Stiffener for the shell of a steel pontoon, in the bay next to the pontoon's end.

- Distances run from the inner face of the end plate. The bulkhead that closes the bay has its near face at 2,192.5 mm.
- Ring frames cross the bay at 545 and 1,645 mm. Their webs are 120 mm deep, and the stiffener passes through them.
- It backs a strip of 5 mm shell plate 550 mm wide and is joined to it.
- Each compartment is tested at 20 kPa. Stress must stay under 141 MPa.
- Fresh or salt water outside; the inside is closed after painting.
- 264 a year.

The worst span is the 1,100 mm between frames. The strip loads it with 0.02 MPa × 550 = 11 N/mm, so the moment is 11 × 1,100² / 12 = 1.11 kN m.

A flat bar on edge is the plainest section that does this, and it needs only a slot in each frame. With 200 mm of shell plate working alongside, a 65 × 6 bar has a modulus of about 8,400 mm³ and sees 132 MPa. A 60 × 6 bar would reach about 153 MPa and fail the limit. The 65 mm depth leaves 55 mm of frame web behind the slot.

S235 is enough at this stress and welds to the shell without special care. The bar is sawn to 2,192.5 mm, so it butts on both plates and nothing has to pass through the watertight bulkhead. It has no holes or other machining.

The part in build123d (millimetres):

```python
"""End longitudinal."""

from build123d import *

BAY = 2200
PLATE = 5
BAR_H = 65
BAR_T = 6
UP = (0, 0, 1)


def flat(face, t, *holes):
    """A plate from its outline; holes are (diameter, places)."""
    with BuildPart() as plate:
        extrude(face, t, dir=UP)
        for d, places in holes:
            with Locations(*places):
                Hole(d / 2)
    return plate.part


def rectangle(w, h, r=0):
    with BuildSketch(mode=Mode.PRIVATE) as sketch:
        RectangleRounded(w, h, r) if r else Rectangle(w, h)
    return sketch.sketch


BAR_L = BAY - PLATE  # from bulkhead to bulkhead
END_BAR_L = BAR_L - PLATE / 2

result = flat(rectangle(BAR_H, BAR_T), END_BAR_L)
```
